A motor and gearbox, both 60 x 60 mm with 5 mm corners, hang through a 100 x 100 mm window in a machine's table. Wire dust and cut ends fall from above, and live parts lie below. Close what the gearbox leaves open.

The datum is the gearbox axis, in the middle of the window, and the table's underside, where the cover goes.
- The table has M4 threads at x = 0, y = ±57.
- A frame rail lies against the table's underside along one side of the window. Its side face runs at x = -49.5, and its upper edge is rounded by 4 mm.
- Motor and gearbox are lowered through from above when the cover is already in place.
- A foam ring, 81 mm square inside and 94 outside, lies on the cover. A plate above squeezes it by 1 mm.

There is no other load. 50 a year.

A flat piece is enough: only foam presses on it. It is laser-cut from 1.5 mm DC01, deburred and powder coated, with no bend and no tool.

The opening is 62 x 62 mm with 5 mm corners, so the drive passes with 1 mm to spare on each side. The foam ring seals that gap from above.

The outline isn't centred on the gearbox. Towards the rail the cover ends at x = -49, half a millimetre short of the rail's side face, since it can't lap the table there. On the other side it reaches x = 53 and laps the table by 3 mm. Along y it is 128 mm long, which gives 14 mm of lap at each end for the two 4.5 mm screw holes.

A foam ring of 94 mm reaches 47 mm from the axis and rests on metal all round, but it leaves the edge at the rail open.

The window runs to x = -50 and the rail's rounded edge falls away below it, so with that ring a slit 1 mm wide along that whole side lets wire dust and thin cut ends through to the live parts. The foam ring's designer is therefore asked to make it 102 mm square outside instead of 94; the inside stays at 81. It then presses against the window's walls by 1 mm on each side and covers the slit. The cover carries it up to x = -49, so only its last millimetre spans the slit, and the cover itself needs no change.

The part in FreeCAD (millimetres):

```python
"""Drive cover."""

import FreeCAD as App
import Part
from FreeCAD import Vector

CLEARANCE = {3: 3.4, 4: 4.5, 5: 5.5, 6: 6.6, 8: 9}
SERVO_FRAME = 60
corner_r = 5
sheet_t = 1.5
window_r = 4
drive_cover, drive_cover_x, drive_cover_pitch, drive_cover_play = (102, 128), 2, 114, 1  # under the drive window


def grid(dx, dy, at=(0, 0)):
    """The corners of a rectangle; a pair if one side is 0."""
    return [(at[0] + x, at[1] + y) for x in sorted({-dx / 2, dx / 2}) for y in sorted({-dy / 2, dy / 2})]


def rounded_box(dx, dy, r, z0, z1, x=0):
    """A box from z0 to z1, centred on (x, 0), with rounded upright edges."""
    box = Part.makeBox(dx, dy, z1 - z0, Vector(x - dx / 2, -dy / 2, z0))
    upright = [e for e in box.Edges if e.BoundBox.ZLength > (z1 - z0) / 2]
    return box.makeFillet(r, upright)


plate = rounded_box(*drive_cover, window_r, -sheet_t, 0, x=drive_cover_x)

opening = SERVO_FRAME + 2 * drive_cover_play
cutters = [rounded_box(opening, opening, corner_r, -sheet_t - 1, 1)]
for x, y in grid(0, drive_cover_pitch):
    cutters.append(Part.makeCylinder(CLEARANCE[4] / 2, sheet_t + 2, Vector(x, y, -sheet_t - 1)))

result = plate.cut(cutters)
Part.show(result)
```
